- Job: separate an upper and a lower port for pluggable modules, and catch both modules, whose bellies face each other. 800,000 a year, four a product.
- Datum: x = 0 mid-port, y = 0 at the mouth, z = 0 between the ports.
- Port faces at z = ±3.00. Walls 0.25 thick, inner faces at x = ±7.00. A connector starts at y = 38.83.
- Wall slots at z = ±2.8: 1.46 × 0.45 at y = 2 and 4; 2.5 × 0.5 at y = 13.6, 20.6, 27.6 and 34.6. The next column uses every other slot, and its fixings, 2.4 wide, come 1.4 through before they are turned into the space between the ports.
- Module: belly 0 to 0.4 off the port face. Triangular post 2.65 wide, up to 0.75 high, catching edge at y = 2.45 to 2.65. Its release pushes the catch, at most 5.1 wide, off the post.
- Load: 90 N outward pull. Cooling air must pass through.

Both catches face the same hollow, so one strip folded into a U carries them. It is half-hard 304 stainless, 0.4 thick, from a progressive die.

Each tongue is 5.0 wide and 15.55 long, and stands 0.8 proud. Pushed down 1.56 to clear the tallest post, it bears 1.5 × 193,000 × 0.4 × 1.56 / 15.55² = 747 MPa. Yield is 760, so a shorter or thicker tongue could set. The lip curls down until its tip lies under the port's face, so a module rides over it.

The hole's straight edge is at y = 2.35, in front of the nearest post. At 90 N the strips beside it carry 90 / (1.6 × 0.4) = 141 MPa.

Lugs 1.5 wide bite in the 1.46 slots and fix the plate at the mouth. Tabs 2.4 wide pass every other long slot and fold into the hollow. Between them, notches 1.55 deep admit the neighbour's tabs. Holes of 2.0 behind the tongues pass air.

The part in FreeCAD (millimetres):

```python
"""Latch plate. The U between the tiers. Its tabs fold into the hollow behind a divider, or over the shell's wall at an end of the cage."""

import FreeCAD as App
import Part
from FreeCAD import Vector
from math import cos, radians, sin

T = 0.25
GAP = 0.1
SLIT = 0.32
PORT_W = 14
BAND = 6
VENT_D, VENT_X, VENT_Y, VENT_PITCH, VENT_ROWS = 2, 3.8, 11.75, 4.25, 11
VENTS = [(x, VENT_Y + i * VENT_PITCH) for i in range(VENT_ROWS) for x in ((-VENT_X, VENT_X) if i % 2 else (0,))]
TAB_W, TAB_LEAD = 2.4, 0.25
PLATE_FOLD = (105, 0.4, 0.55)
END_TABS_Y = (13.6, 26.7)
INNER_TABS_Y, TAB_ROOM = [END_TABS_Y[0] + i * 7 for i in range(4)], 1.55  # neighbouring latch plates take turns in a divider's slots
LUGS_Y = (2, 4)
LUG_W = 1.5
PLATE_T = 0.4  # also the radius inside its folds
PLATE_W, PLATE_Z, THROUGH = PORT_W - GAP / 2, (BAND - PLATE_T) / 2, T + GAP / 4
PLATE_L, TONGUE_ROOT = 38.8, 17.5
TONGUE_W = 5
TONGUE_RISE = 2.95
TONGUE_L = 15.55  # the lip ends behind the fold of the U
LIP_ANGLE, LIP_L = 65, 0.49  # its tip lies under the port's floor
HOLE_W, HOLE_Y, HOLE_L = 3.4, 2.35, 3.8  # its edge, held to 0.1, lies before the nearest post that SFF-8432 allows
NOTCH_W, NOTCH_H, SIDE_NOTCH = 6, 1.1, (0.3, 2)
X, Y, Z = Vector(1, 0, 0), Vector(0, 1, 0), Vector(0, 0, 1)


def leaf(root, along, out, width, *runs, t=PLATE_T, lead_in=0):
    """A strip from the middle of its root: flats by their length, bends as (angle towards out, inside radius)."""
    side = along.cross(out)
    stations = [(0, 0, 0)]  # x, y and heading at the root, then at the middle and end of each run
    for run in runs:
        for _ in range(2):
            x, y, heading = stations[-1]
            if isinstance(run, tuple):
                bend = radians(run[0]) / 2
                step = 2 * (run[1] + t / 2) * sin(abs(bend) / 2)
            else:
                bend, step = 0, run / 2
            way = heading + bend / 2
            stations.append((x + step * cos(way), y + step * sin(way), heading + bend))
    start = root - side * (width / 2)
    left = [start + along * (x - t / 2 * sin(h)) + out * (y + t / 2 * cos(h)) for x, y, h in stations]
    right = [start + along * (x + t / 2 * sin(h)) + out * (y - t / 2 * cos(h)) for x, y, h in stations]

    outline = []
    end_point = right[0]
    for points, order in ((left, runs), (right[::-1], runs[::-1])):
        outline.append(Part.LineSegment(end_point, points[0]))
        for i, run in enumerate(order):
            first, middle, end_point = points[2 * i : 2 * i + 3]
            outline.append(Part.Arc(first, middle, end_point) if isinstance(run, tuple) else Part.LineSegment(first, end_point))
    part = Part.Face(Part.Wire([curve.toShape() for curve in outline])).extrude(side * width)

    if lead_in:
        tip = root + along * stations[-1][0] + out * stations[-1][1]
        corners = [edge for edge in part.Edges if abs(edge.Length - t) < 1e-6]
        corners.sort(key=lambda edge: (edge.CenterOfMass - tip).Length)
        part = part.makeChamfer(lead_in, corners[:2])
    return part


def tab(root, along, out, through, fold):
    """A tapered tab that passes through sheet, and is then folded until its tip bears on it."""
    angle, radius, flat = fold
    stem = through - radius * sin(radians(angle)) - flat * cos(radians(angle))
    return leaf(root, along, out, TAB_W, stem, (angle, radius), flat, lead_in=TAB_LEAD)


t = PLATE_T
upper, lower = (leaf(Vector(0, t / 2, 0), Z * up, Y, PLATE_W, BAND / 2 - 2 * t, (90, t), PLATE_L - 2 * t) for up in (1, -1))
notches, leaves = [], []
for up in (1, -1):
    notches.append(Part.makeBox(NOTCH_W, TONGUE_ROOT, 2 * NOTCH_H, Vector(-NOTCH_W / 2, 0, up * BAND / 2 - NOTCH_H)))
    leaves.append(leaf(Vector(0, TONGUE_ROOT, up * PLATE_Z), Y * -1, Z * up, TONGUE_W, (TONGUE_RISE, t), TONGUE_L, (-LIP_ANGLE, t), LIP_L))
    for side in (1, -1):
        edge = Vector(side * PLATE_W / 2, 0, up * PLATE_Z)
        turn = int(side != up)
        leaves.append(leaf(edge + Y * LUGS_Y[turn], X * side, Z, LUG_W, THROUGH, lead_in=GAP))
        # tabs, and notches through which those of the neighbour are folded
        for y in INNER_TABS_Y[turn::2]:
            leaves.append(tab(edge + Y * y, X * side, Z * -up, THROUGH, PLATE_FOLD))
        for y in INNER_TABS_Y[1 - turn :: 2]:
            notches.append(leaf(edge + Y * y, X * -side, Z, TAB_W + 2 * SLIT, TAB_ROOM))
plate = upper.fuse(lower).cut(notches).fuse(leaves)

corners = [Vector(-HOLE_W / 2, HOLE_Y, -BAND), Vector(HOLE_W / 2, HOLE_Y, -BAND), Vector(0, HOLE_Y + HOLE_L, -BAND)]
holes = [Part.Face(Part.makePolygon(corners + corners[:1])).extrude(Z * (2 * BAND))]
for x, y in VENTS:
    if TONGUE_ROOT + VENT_D < y < PLATE_L - VENT_D:
        holes.append(Part.makeCylinder(VENT_D / 2, 2 * BAND, Vector(x, y, -BAND)))
for x in (PLATE_W / 2, -PLATE_W / 2):
    holes.append(Part.makeBox(2 * SIDE_NOTCH[0], 4 * T, SIDE_NOTCH[1], Vector(x - SIDE_NOTCH[0], -2 * T, -SIDE_NOTCH[1] / 2)))

result = plate.cut(holes).removeSplitter()
Part.show(result)
```
